- Closes the rear of a motor's air shroud and carries the cooling fan.
- All positions are from the shaft axis.
- Shroud end: 213 mm square outside, corners cut by 26 mm. M4 threads, 11 mm deep, at (±84.4, ±95.5) and (±95.5, ±84.4) mm.
- Fan, on the inner side: 146 mm throat; four M4 threads, right through its 6 mm flange and open behind, on a 162 mm circle at 45°.
- Wire guard, 1.8 mm thick at its eyes, outside on the same four screws.
- Fan and guard weigh 1.2 kg.
- It must be earthed through its screws; oil mist and dust.
- A fitter takes it off with the fan attached.
- 2,000 a year.

All neighbours are flat, so a flat plate will do, and a laser cuts outline, throat and holes in one go without a tool. I use 4 mm S235; the 12 N fan is a small load for it. With the guard's 1.8 mm, an M4 × 12 screw has 6.2 mm left, which fills the fan's 6 mm thread. The same screw fits the shroud, so the fitter handles one size.

The outline follows the shroud at 213 mm with 26 mm corner cuts, and its corners are rounded by 2 mm for the hand and the coating. The opening equals the fan's 146 mm throat, so no edge stands in the air. That leaves 5.75 mm of steel between the opening and each fan hole.

Powder coating protects the steel. The screw holes are masked, and with them, on the outer face, a disc 9 mm across round each of the eight shroud screws. Their 7.6 mm heads then press on bare metal and carry the earth; the shanks may stand clear in their 4.5 mm holes.

CAD program (FreeCAD, mm):

```python
"""Rear cover."""

import math
import FreeCAD as App
import Part
from FreeCAD import Vector

CLEAR = {2.5: 2.9, 3: 3.4, 4: 4.5, 5: 5.5, 6: 6.6, 8: 9}
SHROUD = 213
SHROUD_CUT = 26
PORT_AT = (7.8, 5)  # shroud's screws: along the slanted corner from its middle, and in from its face
COVER_T = 4
FAN_THROAT = 146
FAN_CIRCLE = 162


def polar(r, degrees):
    return r * math.cos(math.radians(degrees)), r * math.sin(math.radians(degrees))


def circle_of(d, count, start=0):
    return [polar(d / 2, start + 360 * k / count) for k in range(count)]


def corners(x, y):
    return [(x / 2, y / 2), (-x / 2, y / 2), (-x / 2, -y / 2), (x / 2, -y / 2)]


def eightfold(a, b):
    return corners(2 * a, 2 * b) + corners(2 * b, 2 * a)


def at_seam(back, under):
    """A place at the shroud's slanted corner: back from the slant's middle, and in from its face."""
    middle = (SHROUD - SHROUD_CUT) / 2
    return middle - (back + under) / math.sqrt(2), middle + (back - under) / math.sqrt(2)


FAN_SCREWS = circle_of(FAN_CIRCLE, 4, 45)
COVER_SCREWS = eightfold(*at_seam(*PORT_AT))

half = SHROUD / 2
flat = half - SHROUD_CUT
outline = [
    (half, -flat), (half, flat), (flat, half), (-flat, half),
    (-half, flat), (-half, -flat), (-flat, -half), (flat, -half),
]
plan = Part.Face(Part.makePolygon([Vector(x, y, 0) for x, y in outline + outline[:1]]))
cover = plan.extrude(Vector(0, 0, COVER_T))
upright = [e for e in cover.Edges if e.BoundBox.ZLength > COVER_T / 2]
cover = cover.makeFillet(COVER_T / 2, upright)

holes = [Part.makeCylinder(FAN_THROAT / 2, COVER_T + 2, Vector(0, 0, -1))]
for x, y in COVER_SCREWS + FAN_SCREWS:
    holes.append(Part.makeCylinder(CLEAR[4] / 2, COVER_T + 2, Vector(x, y, -1)))
cover = cover.cut(holes)

result = cover
Part.show(result)
```
